The drawbar of a small bale trailer is split so that it can be packed. This is its rear half, welded into the base frame. Distances are forward from the axle beam's centre.
- Rear: it is welded to the front of the axle beam, a 50 mm square tube lying crosswise.
- Front: a 50 mm square tow beam slides in from the front, with its rear end at 815 mm. Two upright M10 bolts hold it at 905 and 995 mm.
- Sides: a closed diagonal tube is welded to each side, centred at 827 mm. It must be able to breathe through this part during coating.
- Top: two feet of a winch frame are clamped on at 46 and 563 mm.
- Load: the tow ball, at 2,112 mm, pulls the nose down with 1.8 kN.
- Quantity: 500 a year.

A 50 mm beam has to slide inside, so 60 × 4 square tube in S355 suits: its 52 mm bore leaves 2 mm for tube tolerance and paint, which the bolts close by drawing the walls in.

Behind the tow beam's end the spine works alone. Even if diagonals and winch frame carried nothing, 1.8 kN × 2,087 mm over 14.5 cm³ would give 259 MPa at the axle, against 355 for S355.

The tube is 1,015 mm long and reaches 1,025 mm ahead of the axle, so it covers 210 mm of the tow beam. Its rear end is milled with a notch 15 mm deep and 51 mm high. The lips left above and below straddle the axle beam, and the joint is welded all round instead of only butted.

Two pairs of 11 mm holes take the bolts. An 8 mm hole through both sides vents the diagonals; it sits at mid-height, where bending stress is lowest.

CAD program (FreeCAD, mm):

```python
"""Spine. Origin in the middle of its rear end, 10 mm ahead of the axle beam's centre; x forward, z up."""

from math import radians, tan

import FreeCAD as App
import Part
from FreeCAD import Vector

# w, h, wall, r
BOX_60, BOX_50 = (60, 60, 4, 8), (50, 50, 5, 8)  # the 50 box is hot-finished
M10_HOLE = 11
VENT = 8  # lets air and water out of a tube that is welded shut
COPE, COPE_PLAY = 15, 1  # a tube that ends on a smaller one is notched to straddle it, and welded all round
SPINE = 1015
AXLE_FACE = BOX_50[0] / 2
SPINE_FACE = BOX_60[0] / 2
SPINE_X = AXLE_FACE - COPE
DIAGONAL_Y, DIAGONAL_ANGLE = 512, 31
DIAGONAL_X = AXLE_FACE + (DIAGONAL_Y - SPINE_FACE) / tan(radians(DIAGONAL_ANGLE))  # where they meet the spine
BEAM_BOLT_X = (905, 995)

X, Y, Z = Vector(1, 0, 0), Vector(0, 1, 0), Vector(0, 0, 1)

w, h, wall, r = BOX_60
_, axle_h, _, axle_r = BOX_50


def rounded_box(size, corner, axis, radius):
    box = Part.makeBox(*size, corner)
    edges = [e for e in box.Edges if abs(e.tangentAt(e.FirstParameter).dot(axis)) > 0.99]
    return box.makeFillet(radius, edges)


inside = rounded_box(
    (SPINE, w - 2 * wall, h - 2 * wall), Vector(0, wall - w / 2, wall - h / 2), X, r - wall
)
tube = rounded_box((SPINE, w, h), Vector(0, -w / 2, -h / 2), X, r).cut(inside)

bolt_holes = [
    Part.makeCylinder(M10_HOLE / 2, 2 * h, Vector(x - SPINE_X, 0, -h), Z) for x in BEAM_BOLT_X
]
vents = Part.makeCylinder(VENT / 2, 2 * w, Vector(DIAGONAL_X - SPINE_X, -w, 0), Y)
notch_h = axle_h + COPE_PLAY
notch = rounded_box((2 * COPE, 2 * w, notch_h), Vector(-COPE, -w, -notch_h / 2), Y, axle_r)

result = tube.cut(bolt_holes).cut(vents).cut(notch)
Part.show(result)
```
